One vertical shaft drives the throwing disc and the stirrer of a drone's fertiliser spreader. Heights are from the lower bearing's underside.
- Two ball bearings, 8 mm bore and 5 mm wide, at 0 to 5 and 22 to 27.
- A belt pulley with an 8 mm bore fills 9 to 22, up to the upper bearing. Its M3 set screw is at 11.
- The disc hangs below and is driven by a 3 mm cross pin at -13.5. An M8 lock nut, 9.2 mm tall, draws it up from a seat at -35, and is undone often for cleaning.
- The stirrer caps the top: 3 mm cross pin at 45.5, blind bore ending at 51.5.
- 1,200 rpm, 0.88 N m at most.
- Lip seals run on it just outside both bearings.
- Wet fertiliser salt. 3,000 a year.

Salt and lip seals ask for stainless steel. I take 303, which turns cleanly, and passivate it; it pits sooner than 316, so the spreader should be rinsed. It is also soft for lip seals, which want about 45 HRC: even at 0.5 m/s, salt dust under the lips will in time wear grooves, and a grooved shaft must be replaced along with its seals.

Torque is no problem: 0.88 N m in 8 mm gives 9 MPa of shear, and perhaps three times that beside a pin hole. The neighbours set the rest. A 10 mm collar, 4 mm long, fills the space between the lower bearing and the pulley. It locates both.

The lowest 15 mm carry the M8 thread, and the shaft is 97 mm long. Two 3 mm cross holes take the pins. The set screw enters a dimple 1 mm deep, so it drives without raising a burr under the pulley. Seats are ground after turning, because bearings and seals both need a true, smooth surface. A grinding wheel cannot reach into a sharp corner at the collar; the radius it leaves there can keep the lower bearing, whose own corner is only 0.2 mm, off the collar. So that seat ends in a relief groove against the collar, 1 mm wide and 0.2 mm deep. The 7.6 mm left in the groove carry the torque at 10 MPa.

The part in build123d (millimetres):

```python
"""Shaft. The lower bearing's underside, from which the brief measures, is at z = 124.5."""

import math
from build123d import *

DRAFT = 0.6
PULLEY_Z = 133.5
SET_SCREW_Z, SET_SCREW_BITE, DIMPLE_D = 2, 1, 3.1  # the pulley's set screw: its height above the pulley's underside, how far it enters the shaft, and its dimple's diameter
SHAFT_D = 8
SHAFT_ENDS = (79, 176)
SHAFT_COLLAR = (10, 129.5, PULLEY_Z)
SHAFT_RELIEF = (1, 0.2)  # the grinding wheel's groove under the collar: its width and depth
DISC_PIN_Z = 111
STIRRER_PIN_Z = 170
ADD = Mode.ADD
CUT = Mode.SUBTRACT
ASIDE = Mode.PRIVATE
XY, XZ, YZ = Plane.XY, Plane.XZ, Plane.YZ


def tan(angle):
    return math.tan(math.radians(angle))


def anticlockwise(points):
    area = sum(a[0] * b[1] - a[1] * b[0] for a, b in zip(points, points[1:] + points[:1]))
    return points if area > 0 else points[::-1]


def sketch(plane, points, radius=0):
    with BuildSketch(plane) as outline:
        Polygon(*anticlockwise(points), align=None)
        if radius:
            fillet(outline.vertices(), radius)
    return outline.sketch


def turned(plane, profile, at=(0, 0), mode=ADD, start=0, arc=360):
    """A (radius, height) profile revolved about the plane's normal."""
    centre = plane.from_local_coords((*at, 0))
    spoke = plane.x_dir.rotate(Axis((0, 0, 0), plane.z_dir), start)
    section = sketch(Plane(centre, spoke, spoke.cross(plane.z_dir)), profile)
    return revolve(section, Axis(centre, plane.z_dir), arc, mode=mode)


def post(plane, spots, diameter, start, end, draft=DRAFT, mode=ADD):
    """Round bosses, narrowing from start to end by the draft."""
    profile = [(0, start), (diameter / 2, start), (diameter / 2 - abs(end - start) * tan(draft), end), (0, end)]
    bosses = [turned(plane, profile, spot, ASIDE) for spot in spots]
    return bosses if mode == ASIDE else add(bosses, mode=mode)


def hole(plane, spots, diameter, mouth, floor, draft=0):
    return post(plane, spots, diameter, mouth, floor, draft, CUT)


r, (low, high), (collar, below, above), (width, depth) = SHAFT_D / 2, SHAFT_ENDS, SHAFT_COLLAR, SHAFT_RELIEF
with BuildPart() as shaft:
    turned(XY, [(0, low), (r - 1, low), (r, low + 1), (r, below - width), (r - depth, below - width), (r - depth, below), (collar / 2, below), (collar / 2, above), (r, above), (r, high - 0.5), (r - 0.5, high), (0, high)])
    hole(XZ, [(0, DISC_PIN_Z), (0, STIRRER_PIN_Z)], 3, -5, 5)
    spot, floor = DIMPLE_D / 2, SET_SCREW_BITE - r
    turned(YZ, [(0, -r - 1), (spot, -r - 1), (spot, floor), (0, floor + spot * tan(31))], (0, PULLEY_Z + SET_SCREW_Z), CUT)

result = shaft.part
```
